- Houses the joints between two cell ribbons, a bypass diode and the negative cable, behind a solar module's glass.
- Datum: lead hole axis at the box's seat; x toward the cable, z away from the glass.
- Ribbons, 6 mm wide, rise at x = ±2 through a 10 mm hole.
- Two 0.8 mm terminals, x = ±1.5 to ±44, 32 mm wide, long edges folded 2.2 mm down, inner ends notched to x = ±3.2 over y = ±4 for the ribbons; 3 mm holes at x = ±32, y = ±9.
- Diode on top: x = -10.5 to 4.7, y = -14.5 to -4.3, 4.5 mm high. Reversed fitting must be impossible.
- Cable: 5.8 mm, axis z = 6.4; 2.4 mm core welded at x = 41, with an electrode from below. A wedge clamps it from below, x = 52.1 to 66.1, 10 mm wide narrowing to 7.8 at the axis, 0.1 mm a side melting in.
- Lid: 1.6 mm, top at z = 19.6 or less; 14 mm wide hooks at y = ±20.7, barbs 0.9 mm inward, tops at z = 6.15. Tool-only opening.
- Silicone fills it over all metal.
- 1500 V, IP68, 6.3 W from the diode, -40 to +85 °C, 30 years.
- 1,000,000 a year.

A million a year pays for a mould, and the shape avoids side slides. The mould parts at z = 6.4, the cable's axis. The lugs for the lid's barbs start at that level, and the cable's hood is open below. Walls are 1.8 mm up to the parting and thin to 1.4 mm at the rim, with 1° draft, in flame-retardant PBT-GF30.

Three half-ring ribs narrow the hood's bore to 4.9 mm and, with the clamp, squeeze the cable's jacket by 15%, to grip and seal it.

Seats at z = 4.4 hold the terminals' folded edges 0.4 mm off the floor, so silicone can creep under. Four 2.4 mm posts pass through the terminals and are melted into heads. A rib between the terminals, at y = 9.4, stands 1.6 mm above them, where the diode would land if it and its terminals went in turned end for end. It does not stop a diode turned round at its own place, y = -9.4, so a second rib stands there, at x = 0.6, 1 mm thick, 5 mm long and as high as the first. Turned round, the diode's body would start at x = 0.2 and land on 0.8 mm of the rib's top, which ends at x = 1.0. The terminals' 0.3 mm play on the posts leaves 0.5 mm of that. The rib clears a rightly fitted diode's body by 0.3 mm and passes under its legs, so the jig that solders the diode to its terminals must place it within 0.3 mm.

The floor has a 12 mm window for the ribbons and a 7 mm hole for the electrode. Guards 0.5 mm beside the lid's hooks admit only a blade.

The box is 17 mm high, which puts the lid's top 1 mm under the limit. I estimate the diode's tab at 137 °C in long bypass, above the plastic's lasting 130 °C, so that needs a test.

The model, in CadQuery:

```python
"""Minus box."""

from math import radians, tan
import cadquery as cq

BOX_L, BOX_W, BOX_H, BOX_R, BOX_WALL, DRAFT = 110, 39, 17, 4, 1.8, 1
WINDOW = 12
ANVIL_D = 7
ROOT_R = 0.7
SEAT_Z, RIB_X, RIB_T, RIB_L = 4.4, 9, 1.2, 24
CODE_X = -0.5
CODE_L = 5
CODE_H = 5
OWN_CODE_X, OWN_CODE_T = -0.6, 1
POST_X, POST_Y, POST_HOLE, HEAD_D, HEAD_H = 32, 9, 3, 4.4, 1
TERMINAL_OUT = 44
TERMINAL_T = 0.8
TERMINAL_TOP = SEAT_Z + TERMINAL_T
DIODE_Y = 9.4
CABLE_D, CORE_D, WELD_L = 5.8, 2.4, 6
CABLE_Z = PARTING_Z = TERMINAL_TOP + CORE_D / 2
WELD_X = TERMINAL_OUT - WELD_L / 2
CLAMP_L = 14
CLAMP_W = 9.8
CLAMP_TOP_W = 7.6
HOOD_L, GRIPS, GRIP_D, GRIP_W, GRIP_PITCH = 12, 3, 4.9, 1.2, 4
HOOD_X, HOOD_W = (BOX_L - BOX_WALL + HOOD_L) / 2, CLAMP_W + 2 * BOX_WALL
CLAMP_X = HOOD_X + (HOOD_L - CLAMP_L) / 2
LUG_L, LUG_OUT, LUG_H = 10, 1, 3
LID_PLAY = 0.2
RIM_LEAD = 0.5
HOOK_W = 14
HOOK_T = 1.2
GUARD_GAP = 0.5
HOOK_Y = BOX_W / 2 + LUG_OUT + LID_PLAY


def box_outline(z, inset=0):
    """The box's drafted outline at a height."""
    inset += (PARTING_Z - z) * tan(radians(DRAFT))
    return cq.Sketch().rect(BOX_L - 2 * inset, BOX_W - 2 * inset).vertices().fillet(BOX_R - inset)


def drafted(outline, rise, draft):
    """Drafted both ways from the parting: down to the ground and up by the rise."""
    lower = cq.Workplane("XY").placeSketch(outline).extrude(PARTING_Z, taper=draft).mirror("XY")
    upper = cq.Workplane("XY").placeSketch(outline).extrude(rise, taper=draft)
    return upper.union(lower).translate((0, 0, PARTING_Z))


def box_room():
    return (
        cq.Workplane("XY", origin=(0, 0, BOX_WALL))
        .placeSketch(box_outline(BOX_WALL, BOX_WALL))
        .extrude(BOX_H - BOX_WALL, taper=-DRAFT)
        .faces("<Z")
        .edges()
        .fillet(ROOT_R)
    )


def outside_rib(length, width):
    """Runs up the box's whole height, drafted both ways from the parting."""
    return drafted(cq.Sketch().rect(length, width), BOX_H - PARTING_Z, DRAFT / 2)


def housing():
    """The box without its hood, drawn half a turn round from the brief's datum.

    The diode's cathode lies toward +x here, and toward -x in the finished box.
    """
    posts = [(x, y) for x in (-POST_X, POST_X) for y in (-POST_Y, POST_Y)]

    # guards: only a blade gets behind the lid's hooks
    guard = (
        outside_rib(RIB_T, 2 * (HOOK_Y + HOOK_T))
        .translate(((HOOK_W + RIB_T) / 2 + GUARD_GAP, 0, 0))
        .faces(">Z")
        .edges("<X")
        .chamfer(RIM_LEAD)
    )

    # lugs for the lid's hooks
    lug = (
        cq.Workplane("YZ", origin=(0, BOX_W / 2, PARTING_Z))
        .polyline([(-LUG_OUT, 0), (LUG_OUT, 0), (LUG_OUT, LUG_H / 3), (-LUG_OUT, LUG_H * 4 / 3)])
        .close()
        .extrude(LUG_L / 2, both=True)
    )

    body = (
        drafted(box_outline(PARTING_Z), BOX_H - PARTING_Z, DRAFT)
        .union(guard)
        .union(guard.mirror("YZ"))
        .union(lug)
        .union(lug.mirror("XZ"))
        .cut(box_room())
    )

    # lead-in around the inside of the rim
    rim_x, rim_y = (BOX_L - BOX_WALL) / 2, (BOX_W - BOX_WALL) / 2
    body = body.edges(
        cq.selectors.BoxSelector(
            (-rim_x, -rim_y, BOX_H - 0.1), (rim_x, rim_y, BOX_H + 0.1), boundingbox=True
        )
    ).chamfer(RIM_LEAD)

    # window for the ribbons
    window = (
        cq.Workplane("XY")
        .placeSketch(cq.Sketch().rect(WINDOW, WINDOW).vertices().fillet(BOX_R / 2))
        .extrude(BOX_WALL)
    )

    # seats for the terminals
    floor = cq.Workplane("XY", origin=(0, 0, BOX_WALL))
    rib_seats = (
        floor.pushPoints([(-RIB_X, 0), (RIB_X, 0)])
        .rect(RIB_T, RIB_L)
        .extrude(SEAT_Z - BOX_WALL, taper=DRAFT)
    )
    post_seats = floor.pushPoints(posts).circle(HEAD_D / 2).extrude(SEAT_Z - BOX_WALL, taper=DRAFT)

    # coding rib: the diode lands on it if turned end for end together with its terminals
    code = (
        cq.Workplane("XY", origin=(CODE_X, -DIODE_Y, BOX_WALL))
        .rect(RIB_T, CODE_L)
        .extrude(CODE_H, taper=DRAFT)
    )

    # second coding rib: the diode lands on it if turned round at its own place
    own_code = (
        cq.Workplane("XY", origin=(OWN_CODE_X, DIODE_Y, BOX_WALL))
        .rect(OWN_CODE_T, CODE_L)
        .extrude(CODE_H, taper=DRAFT)
    )

    # staked posts
    shanks = (
        cq.Workplane("XY", origin=(0, 0, SEAT_Z))
        .pushPoints(posts)
        .circle(POST_HOLE / 2)
        .extrude(TERMINAL_T)
    )
    heads = (
        cq.Workplane("XY", origin=(0, 0, TERMINAL_TOP))
        .pushPoints(posts)
        .circle(HEAD_D / 2)
        .extrude(HEAD_H)
    )

    return (
        body.cut(window)
        .union(rib_seats)
        .union(post_seats)
        .union(code)
        .union(own_code)
        .union(shanks)
        .union(heads)
    )


def cable_room():
    """The cable's bore, with ring ribs that squeeze the jacket by 15% to grip and seal it."""
    room = (
        cq.Workplane("YZ", origin=(TERMINAL_OUT, 0, CABLE_Z))
        .circle(CABLE_D / 2)
        .extrude(CLAMP_X + CLAMP_L - TERMINAL_OUT)
    )
    for n in range(GRIPS):
        x = CLAMP_X + (n - (GRIPS - 1) / 2) * GRIP_PITCH
        room = room.cut(
            cq.Workplane("YZ", origin=(x, 0, CABLE_Z))
            .circle(CABLE_D)
            .circle(GRIP_D / 2)
            .extrude(GRIP_W / 2, both=True)
        )
    return room


def clamp_wedge(length):
    return (
        cq.Workplane("XY")
        .rect(length, CLAMP_W)
        .workplane(offset=CABLE_Z)
        .rect(length - 2 * CABLE_Z * tan(radians(DRAFT)), CLAMP_TOP_W)
        .loft(ruled=True)
    )


turn = 180

hood = drafted(cq.Sketch().rect(HOOD_L, HOOD_W), BOX_WALL, DRAFT).translate((HOOD_X, 0, 0))
sleeve = (
    cq.Workplane("YZ", origin=(HOOD_X, 0, CABLE_Z))
    .circle(CABLE_D / 2 + BOX_WALL)
    .extrude((HOOD_L - ROOT_R) / 2, both=True)
)
# lets the lower electrode reach the cable's weld
anvil = cq.Workplane("XY", origin=(WELD_X, 0, 0)).circle(ANVIL_D / 2).extrude(BOX_WALL)

result = (
    housing()
    .rotate((0, 0, 0), (0, 0, 1), turn)
    .union(hood)
    .union(sleeve)
    .cut(clamp_wedge(2 * CLAMP_L).translate((CLAMP_X + CLAMP_L / 2, 0, 0)))
    .cut(cable_room())
    .cut(anvil)
)
```
